- 8,000 a year: each spoke tension meter has two, on opposite plates, squeezed together by one hand.
- Datum: axis of an M2.5 tapped hole in a 3 mm aluminium plate.
- The plate's edge is 5 mm from the datum on the hand's side, straight for 24 mm, then falls away at 45°.
- Screw: M2.5 x 10, with a flat head 5 mm across. It enters from the front on one plate and from behind on the other.
- Load: usually 13 N, at most 200 N, pressing toward the plate's edge.
- At full squeeze another plate comes within 7 mm of the datum, on the side away from the hand.
- Oily, sweaty hands that must not slide off.
- The budget allows a single costly tool for both.

One tool must serve both sides, so the grip is symmetrical about the plate and can simply be turned over. At 8,000 a year, moulded ABS pays for that tool.

The grip sits astride the plate in a 3.3 mm groove. The floor of the groove bears on the plate's edge: 200 N over 24 x 3 mm is under 3 MPa. The screw therefore only keeps the grip on. Its flat head does not wedge the cheek, which is 3.6 mm thick, and the 2.9 mm hole leaves it free.

The outline is a crescent about 69 mm long, with its ends curving toward the hand so that fingers stay in the middle. Its back reaches only 3 mm behind the screw, 4 mm short of the other plate. Overall thickness is 10.5 mm, with edges rounded by 0.3 mm.

The mould parts at mid-thickness, with 1° of draft each way. One slide forms the groove, whose cheeks have no draft.

The model, in OpenSCAD:

```openscad
// Grip.

$fn = 96;

GRIP_BACK = -3;
GRIP_FACE = 8;
GRIP_FLAT = 8;
GRIP_HORN = [21.5, 45];
GRIP_TIP_R = 2.4;
GRIP_EDGE_R = 0.3;
DRAFT = 1;
GRIP_T = 10.5;
GRIP_GROOVE = 3.3;
SEAT_X = 5;
GROOVE_HALF = [[SEAT_X, 14], [8.5, 29.5], [GRIP_BACK - 1, 31]]; // the floor follows the grip's face
GROOVE_OUTLINE = concat(GROOVE_HALF, [for (i = [2:-1:0]) [GROOVE_HALF[i][0], -GROOVE_HALF[i][1]]]);
GRIP_HOLE = 2.9;

ARC_STEPS = 48;  // facets per outline arc
EDGE_STEPS = 12; // facets across the edge fillet

// each horn's inner arc leaves the flat face tangentially
half_sweep = atan2(GRIP_HORN[0] - GRIP_FACE, GRIP_HORN[1] - GRIP_FLAT);
horn_r = (GRIP_HORN[1] - GRIP_FLAT) / sin(2 * half_sweep);
horn_c = [GRIP_FACE + horn_r, GRIP_FLAT];

// the back is one arc from horn to horn
back_depth = GRIP_HORN[0] - GRIP_BACK;
back_r = (pow(back_depth, 2) + pow(GRIP_HORN[1], 2)) / (2 * back_depth);
back_c = [GRIP_BACK + back_r, 0];

// the tip's round touches the back arc from inside and the horn arc from outside
tip_back = back_r - GRIP_TIP_R;
tip_horn = horn_r + GRIP_TIP_R;
span = horn_c - back_c;
tip_end = atan2(span[1], span[0])
    + acos((pow(tip_back, 2) + span * span - pow(tip_horn, 2)) / (2 * tip_back * norm(span)));
tip_c = back_c + tip_back * [cos(tip_end), sin(tip_end)];
tip_start = atan2(horn_c[1] - tip_c[1], horn_c[0] - tip_c[0]);

// points of an arc, without its last one
function arc(c, r, from, to) = [
    for (i = [0:ARC_STEPS - 1])
        let (a = from + (to - from) * i / ARC_STEPS)
        c + r * [cos(a), sin(a)]
];

function crescent_half(inset) = concat(
    arc(horn_c, horn_r + inset, 180, 180 + tip_start),
    arc(tip_c, GRIP_TIP_R - inset, tip_start, tip_end),
    arc(back_c, back_r - inset, tip_end, 180)
);

function crescent(inset) =
    let (half = crescent_half(inset))
    concat(
        half,
        [[GRIP_BACK + inset, 0]],
        [for (i = [len(half) - 1:-1:0]) [half[i][0], -half[i][1]]]
    );

// wall profile as [inset, z]: drafted from the middle plane, rounded at the top
edge_z = GRIP_T / 2 - GRIP_EDGE_R;
edge_inset = (GRIP_EDGE_R + edge_z * sin(DRAFT)) / cos(DRAFT);
wall_top = concat([[0, 0]], [
    for (i = [0:EDGE_STEPS])
        let (a = DRAFT + (90 - DRAFT) * i / EDGE_STEPS)
        [edge_inset - GRIP_EDGE_R * cos(a), edge_z + GRIP_EDGE_R * sin(a)]
]);
wall = concat(
    [for (i = [len(wall_top) - 1:-1:1]) [wall_top[i][0], -wall_top[i][1]]],
    wall_top
);

module body() {
    n = len(crescent(0));
    last = len(wall) - 1;
    points = [for (w = wall) for (p = crescent(w[0])) [p[0], p[1], w[1]]];
    sides = [
        for (k = [0:last - 1], i = [0:n - 1])
            let (a = k * n + i, b = k * n + (i + 1) % n)
            each [[a, a + n, b + n], [a, b + n, b]]
    ];
    bottom = [for (i = [0:n - 1]) i];
    top = [for (i = [n - 1:-1:0]) last * n + i];
    polyhedron(points = points, faces = concat([bottom], sides, [top]), convexity = 6);
}

module groove() {
    linear_extrude(height = GRIP_GROOVE, center = true)
        polygon(GROOVE_OUTLINE);
}

module grip() {
    difference() {
        body();
        groove();
        cylinder(h = 2 * GRIP_T, d = GRIP_HOLE, center = true);
    }
}

grip();
```
